Four copper stems leave a 1000 kVA transformer through its 7.94 mm mild steel cover. Three carry 1443 A each at 50 Hz, and the fourth is their neutral. Steel close round them would heat, so this part of the cover is to be a separate piece, joined to the rest oil-tight.

Take the middle phase stem as datum. The phases stand in line at -200, 0 and 200 mm, the neutral at 360 mm. The phase insulators need 70 mm holes and have feet 92 mm across; the neutral's needs 56 mm and has a 74 mm foot. Each foot seals on your piece through a flat gasket, and a pad of the foot's diameter presses from below.

The tank's rim begins 90 mm to one side of the stems' line. A hanger boss begins 125 mm beyond the neutral. Inside is hot oil, at up to 35 kPa in a fault; outside is rain. Yearly need: 300.

Heating decides the material. Stainless steel 304 is practically non-magnetic, so the stems' alternating field raises little flux in it, and it can be welded to mild steel with a stainless filler. The piece is flat, so it is laser-cut from plate of the cover's own 7.94 mm, which leaves both faces flush.

One piece surrounds all four stems. Separate discs would leave bridges of mild steel between them, and each stem would still have a closed magnetic ring round it. The four currents together add up to zero, so little flux circles the whole opening.

It is 130 mm wide and runs 65 mm past the outermost stems, 690 mm in all. A 92 mm foot then has 65 - 46 = 19 mm of plain plate before the weld, so no gasket crosses a seam. The edge also stays 25 mm short of the tank's rim. The corners have a 20 mm radius, which lets the seam run round without a stop.

CAD program (CadQuery, mm):

```python
"""Cover insert.

The middle phase stem is at x = 233, y = 0; the neutral lies toward +y and the near rim of the tank toward +x.
The underside is on z = 0.
"""

import cadquery as cq

COVER_T = 7.94
INSERT_W, INSERT_OVER, INSERT_R = 130, 65, 20  # stainless, against eddy currents round the LV stems
LV_X, LV_YS, NEUTRAL_Y = 233, (200, 0, -200), 360
LV = dict(hole=70)
NEUTRAL = dict(hole=56)

ends = (LV_YS[-1] - INSERT_OVER, NEUTRAL_Y + INSERT_OVER)

lv_holes = (
    cq.Workplane("XY")
    .pushPoints([(LV_X, y) for y in LV_YS])
    .circle(LV["hole"] / 2)
    .extrude(COVER_T)
)
neutral_hole = cq.Workplane("XY").center(LV_X, NEUTRAL_Y).circle(NEUTRAL["hole"] / 2).extrude(COVER_T)

result = (
    cq.Workplane("XY", origin=(LV_X, sum(ends) / 2, 0))
    .rect(INSERT_W, ends[1] - ends[0])
    .extrude(COVER_T)
    .edges("|Z")
    .fillet(INSERT_R)
    .cut(lv_holes)
    .cut(neutral_hole)
)
```
